Cooling air for a 500 W server, 28 l/s, has to lose its coarse dust just behind the vents of the front cover, in a medium rated UL 94 HF-1 that is pulled out and put back by hand through the opening of a metal frame. With the cover's centre as datum, that opening runs from x -207 to 158 and y -13 to 13, less ears that come in to y ±9.5 at the posts and the notched wall and to y 7.5 at the light guide, about 87 cm² in all, while the space in front of the frame spans x -215 to 161.8 and y ±19.3, and narrows to 2.4 mm deep at y ±19. Posts of 5 mm stand at x -198.5, -72.5, 25.5 and 137.5, y ±12.7; a light guide fills x -192 to -167 above y 12, and a notched wall with 45° flanks comes down to y 14.7 for 22 mm each side of x -108. Yearly need: 20,000.

The medium must bend through the opening and spring back, which suits open-cell polyurethane foam. I choose 25 ppi: coarse enough for air at 0.028 / 0.0087 = 3.2 m/s, fine enough for lint and coarse dust. Its pressure loss is still to be tested.

At 4 mm thick, the foam's long edges are squeezed into the 2.4 mm left at y ±19. That holds it without clips or glue. It reaches 6 mm past the opening along most of its length above and below, so the frame carries it against the draught. Where it is cut away it overlaps the frame's ears by less: 5 mm at the notch, 2.5 mm at the light guide and only 0.5 mm at the posts, so the steps there must not be cut deeper.

The outline is 373.6 x 38 mm, with steps cut in to y ±10 round the posts. One longer step clears both the first post and the light guide, and a sloping one follows the notch. All corners have a 1 mm radius, so a bent steel rule can cut the piece in one stroke.

The model, in OpenSCAD:

```openscad
/* Air filter. Open-cell foam, clear of the vents so that it passes air over the whole of the frame's opening. It is pinched out through the frame's opening and tucked back by hand.
Drawn as cut, into the facets and the frame that squeeze its edges. */

$fn = 96;

CORNER_R = 1;
WALL = 2;
RIB = 1.2;
PLAY = 0.2;
NOTCH_X = -108;
NOTCH_L = 51;
NOTCH_H = 4.5;
CELLS = 27;
CELL_PITCH = 14;
CELL_X0 = -205.5;
CELL_X = [for (i = [0 : CELLS - 1]) CELL_X0 + i * CELL_PITCH];
PANEL_X = [-179.5, 167.5];
FOAM = 4;
FOAM_Y = 19;  // its long edges are squeezed between the facets and the frame
FOAM_X = -212;
FRAME_Y = 19;
PARTITION_X = 163;
LAMPS = 4;
LAMP_PITCH = 6;
BAFFLE_L = LAMPS * LAMP_PITCH + RIB;
BOSS_D = 5;
FRAME_SCREW_X = [for (i = [0, 9, 16, 24]) CELL_X[i] + CELL_PITCH / 2];
FRAME_SCREW_Y = 12.7;

// Corners of a step from an edge in to height y, between x0 and x1; its flanks lean outward.
function bite(x0, x1, edge, y, lean = 0) =
    [[x0 - lean, edge], [x0, y], [x1, y], [x1 + lean, edge]];

// Outline of the foam, relieved for the bosses, the light pipe and the notch
module filter_outline() {
    x1 = PARTITION_X - RIB - PLAY;
    half = BOSS_D / 2 + PLAY;
    low = FRAME_SCREW_Y - half;
    notch = NOTCH_L / 2 - NOTCH_H + WALL;
    bottom = [for (x = FRAME_SCREW_X) each bite(x - half, x + half, -FOAM_Y, -low)];
    top = concat(
        bite(FRAME_SCREW_X[0] - half, PANEL_X[0] + BAFFLE_L / 2 + PLAY, FOAM_Y, low),
        bite(NOTCH_X - notch, NOTCH_X + notch, FOAM_Y, FRAME_Y - NOTCH_H, NOTCH_H),
        [for (i = [1 : len(FRAME_SCREW_X) - 1])
            each bite(FRAME_SCREW_X[i] - half, FRAME_SCREW_X[i] + half, FOAM_Y, low)]
    );
    polygon(concat(
        [[FOAM_X, -FOAM_Y]],
        bottom,
        [[x1, -FOAM_Y], [x1, FOAM_Y]],
        [for (i = [len(top) - 1 : -1 : 0]) top[i]],
        [[FOAM_X, FOAM_Y]]
    ));
}

module foam() {
    linear_extrude(FOAM)
        offset(r = CORNER_R) offset(delta = -CORNER_R)  // outer corners
            offset(r = -CORNER_R) offset(delta = CORNER_R)  // inner corners
                filter_outline();
}

foam();
```
